Customers' data cables enter a UPS cabinet through its top and leave through the front panel beside the ports. Between these two openings they must stay apart from the power wiring below and behind. We need the piece that separates them, 2,000 a year.

Measured from the floor, the centreline (right positive) and the front of the frame:
- Front opening: an oval 62 mm wide and 20 high, centred at x = 56, z = 1282, in a panel whose back is at y = 0.
- Top opening: an oval 62 mm wide and 20 deep, centred at x = 56, y = 40. The top's underside is at z = 1297.5.
- The only wall to fix to stands at the left, its face at x = 14, reaching up to z = 1290.
- Keep within x = 110, y = 90 and above z = 1255.

The load is a few light cables and a hand pushing them through.

This is a small tray, open to the front and the top, where the two ovals are. Galvanised steel 1.5 mm thick, punched and folded, is stiff enough to hang from one side.

The floor's upper face is at z = 1267.5, which is 4.5 mm below the front oval, so cables pushed in from the front don't catch its edge. Cables pushed down from the top meet the panel's edge, 4.5 mm above the floor, and must be guided over it by hand. Inside, the tray is 79 mm wide for the 62 mm ovals, and its rear wall stands at y = 73.5, behind the top oval's edge at y = 50. A cable has that depth to turn upwards.

The left side lies flat on the wall and takes two 4 mm rivets, 35 mm apart, so the tray can't turn about one of them. The walls end at z = 1296, 1.5 mm under the top, and the corners are left open for folding.

The model, in CadQuery:

```python
"""Cable chute. Leads the user's signal cables from the oval in the front panel to the one in the top, apart from the power wiring."""

import cadquery as cq

HEIGHT = 1300
SKIN = 1
T = 1.5
LEG = 50
TOP = HEIGHT - SKIN
BAY_LEFT = 14
CHUTE = (96, 75, 1266)
BAY_RIVETS = [(y, CHUTE[2] + 13) for y in (20, 55)]

right, back, floor = CHUTE
width = right - BAY_LEFT
height = TOP - 3 - floor

# Floor with the two side walls
sides = (
    cq.Workplane(origin=(BAY_LEFT, 3, floor))
    .box(width, back - 6, height, centered=False)
    .edges("|Y and <Z")
    .fillet(2 * T)
)
sides_inside = (
    cq.Workplane(origin=(BAY_LEFT + T, 3, floor + T))
    .box(width - 2 * T, back - 6, height, centered=False)
    .edges("|Y and <Z")
    .fillet(T)
)

# Back wall with its leg on the floor
rear = (
    cq.Workplane(origin=(BAY_LEFT + 3, LEG, floor))
    .box(width - 6, back - LEG, height, centered=False)
    .edges("|X and <Z and >Y")
    .fillet(2 * T)
)
rear_inside = (
    cq.Workplane(origin=(BAY_LEFT + 3, LEG, floor + T))
    .box(width - 6, back - LEG - T, height, centered=False)
    .edges("|X and <Z and >Y")
    .fillet(T)
)

# Rivet holes in the left wall
rivets = (
    cq.Workplane("YZ", origin=(BAY_LEFT - T, 0, 0))
    .pushPoints(BAY_RIVETS)
    .circle(4.2 / 2)
    .extrude(6)
)

chute = sides.cut(sides_inside).union(rear.cut(rear_inside)).cut(rivets)

result = chute
```
